- Front cover of a tractor: it lets cooling air in and carries three forward-looking sensors.
- Datum: middle of the nose's foot, on the outer face, which leans forward 14°; u across, v up the face.
- Neighbouring covers leave an opening of u = ±1,100 up to v = 713, then ±908 up to v = 1,017.
- Two upright posts at u = ±790 have tapped M6 holes at v = 440 and 900; their faces stand 6 behind the outer face.
- An air duct, 1,526 wide, ends 37 behind the face between v = 353 and 930 and feeds two radiators.
- Sensors sit on the face at (0, 220) and (±600, 220), each with two M6 screws at u ± 40 and a lead from behind. The heaviest weighs 1.2 kg.
- Sun, stones, dust, washing.
- 25 a year.

At 25 a year a panel over two metres wide calls for a cheap single-sided tool, so it is vacuum-formed from ASA, which stands the sun. The wall is 6 mm, to seat on the posts.

The panel is a shallow tray, 2,190 mm wide and stepped to 1,800 mm above, which leaves 5 to 8 mm to the covers beside it. Its rim turns back 38 mm for stiffness, with 3° of draft and 25 mm outer edges, over which the hot sheet keeps its thickness.

The grille is a recess of 1,470 by 540 mm, 25 mm deep, so its back stays clear of the duct's edge. In it are 184 holes of 50 mm at a pitch of 62 mm: about 0.36 m² of opening, with 12 mm webs between.

Each sensor has a 25 mm hole for its lead and two screw holes. Two more holes at the posts, and two slots above them, hold the panel. All holes are drilled after forming, and the slots milled.

At the posts the panel is free to slide. When the sun warms it by 40 K, the ASA between the posts grows about 5 mm more than steel does (1,580 mm × 40 K × 0.000083 per K), but 6.6 mm holes round M6 screws would give way by only 0.6 mm, so the panel would bow or crack at its screws. The upper two are therefore level slots, 15 mm wide and 9 mm high, by which the panel hangs, and the lower two are 15 mm holes, all for M6 shoulder screws with a shoulder of 8 × 6 mm and a flat 28 mm head. The slots give way by 7 mm. At the lower holes the warm panel sits 2 mm lower (0.5 mm of play in the slots and 1.5 mm of growth), so these round holes give way sideways by 5.7 mm, which is still enough. If the warm panel slides right to one side, its edge moves 4.5 mm (3.5 mm of play and 1 mm of growth beyond the post), which the 5 mm gap there still takes.

The part in CadQuery (millimetres):

```python
"""Nose panel."""

from math import asin, cos, degrees, radians, sin
import cadquery as cq

WALL = 6
NOSE_EDGE = 25  # radius over which the hot sheet keeps its wall
COVE = 9  # radius of inside corners
GLAND = 25
AIR_HOLE = 50
NOSE, NOSE_DEEP = [(1095, 10), (1095, 705), (900, 705), (900, 1006)], 38  # across and up the nose's face
NOSE_R, NOTCH_R, NOSE_DRAFT = 30, 14, 3
GRILLE, GRILLE_DEEP = [(735, 395), (735, 935)], 25  # it faces the radiators' cores
GRILLE_R, GRILLE_DRAFT = 50, 15
NOSE_POST_Y, NOSE_SCREW_V = 790, (440, 900)
POST_HOLE, POST_SLOT = 15, (15, 9)  # lower and upper: the panel slides on screws with shoulders of 8 as it grows in the sun
CLEAR = {6: 6.6}


def grid(us, vs):
    return [(u, v) for u in us for v in vs]


def nose_block(depth):
    """The solid under the cover's outer (depth 0) or inner face, without the grille's recess."""
    inset = depth / cos(radians(NOSE_DRAFT))
    half = [(u - inset, v + inset if v == NOSE[0][1] else v - inset) for u, v in NOSE]
    points = [*half, *((-u, v) for u, v in reversed(half))]
    outline = (
        cq.Sketch()
        .polygon([*points, points[0]])
        .vertices("not (<X or >X or <Y or >Y)")
        .fillet(NOTCH_R + inset)
        .reset()
        .vertices("<X or >X or <Y or >Y")
        .fillet(NOSE_R - inset)
        .reset()
    )
    return (
        cq.Workplane("XY", origin=(0, 0, -NOSE_DEEP))
        .placeSketch(outline)
        .extrude(NOSE_DEEP - depth, taper=NOSE_DRAFT)
        .faces(">Z")
        .edges()
        .fillet(NOSE_EDGE - depth)
    )


# The recess's wall in section, measured from the middle of its corner rounding:
# a cove round the floor runs straight into the rounded mouth.
LEAN = radians(GRILLE_DRAFT)
COVE_MID = (GRILLE_R - COVE * (1 - sin(LEAN)) / cos(LEAN), COVE - GRILLE_DEEP)
BEND = asin((COVE_MID[1] + NOSE_EDGE) / (COVE + NOSE_EDGE))
MOUTH_MID = (COVE_MID[0] + (COVE + NOSE_EDGE) * cos(BEND), -NOSE_EDGE)
MOUTH = MOUTH_MID[0]
CORNER_U, CORNER_V = GRILLE[1][0] - GRILLE_R, GRILLE[1][1] - GRILLE_R
GRILLE_V = (GRILLE[0][1] + GRILLE[1][1]) / 2


def on_arc(middle, radius, angle):
    return (middle[0] + radius * cos(radians(angle)), middle[1] + radius * sin(radians(angle)))


def recess_section(plane):
    bend = degrees(BEND)
    cove, mouth = COVE + WALL, NOSE_EDGE - WALL
    return (
        cq.Workplane(plane, origin=(CORNER_U, CORNER_V, 0))
        .moveTo(0, -GRILLE_DEEP - WALL)
        .lineTo(COVE_MID[0], -GRILLE_DEEP - WALL)
        .threePointArc(on_arc(COVE_MID, cove, -(90 + bend) / 2), on_arc(COVE_MID, cove, -bend))
        .threePointArc(on_arc(MOUTH_MID, mouth, (270 - bend) / 2), (MOUTH, -WALL))
        .lineTo(MOUTH, 0)
        .threePointArc(on_arc(MOUTH_MID, NOSE_EDGE, (270 - bend) / 2), on_arc(MOUTH_MID, NOSE_EDGE, 180 - bend))
        .threePointArc(on_arc(COVE_MID, COVE, -(90 + bend) / 2), (COVE_MID[0], -GRILLE_DEEP))
        .lineTo(0, -GRILLE_DEEP)
        .close()
    )


GRILLE_HOLES = grid(range(-682, 683, 62), range(448, 883, 62))
NOSE_SENSORS = [(0, 220), (-600, 220), (600, 220)]  # lidar, then two stereo cameras with radar
SENSOR_SCREWS = [(-40, 0), (40, 0)]

# a quarter of the grille's recess, then all of it
half_high = CORNER_V - GRILLE_V
recess = (
    cq.Workplane("XY", origin=(0, GRILLE_V, -GRILLE_DEEP - WALL))
    .box(CORNER_U, half_high, WALL, centered=False)
    .union(recess_section("XZ").extrude(half_high))
    .union(recess_section("YZ").extrude(-CORNER_U))
    .union(recess_section("XZ").revolve(90, (0, 0), (0, 1)))
    .mirror("YZ", union=True)
    .mirror("XZ", (0, GRILLE_V, 0), union=True)
)
opening = (
    cq.Workplane("XY", origin=(0, GRILLE_V, -NOSE_DEEP))
    .box(2 * (CORNER_U + MOUTH), 2 * (half_high + MOUTH), NOSE_DEEP, centered=(True, True, False))
    .edges("|Z")
    .fillet(MOUTH)
)

result = (
    nose_block(0)
    .cut(nose_block(WALL))
    .cut(opening)
    .union(recess)
    .copyWorkplane(cq.Workplane("XY"))
    .pushPoints(GRILLE_HOLES)
    .hole(AIR_HOLE)
    .pushPoints(NOSE_SENSORS)
    .hole(GLAND)
    .pushPoints([(u + du, v) for u, v in NOSE_SENSORS for du, _ in SENSOR_SCREWS])
    .hole(CLEAR[6])
    .pushPoints(grid((-NOSE_POST_Y, NOSE_POST_Y), NOSE_SCREW_V[:1]))
    .hole(POST_HOLE)
    .pushPoints(grid((-NOSE_POST_Y, NOSE_POST_Y), NOSE_SCREW_V[1:]))
    .slot2D(*POST_SLOT)
    .cutBlind(-NOSE_DEEP)
)
```
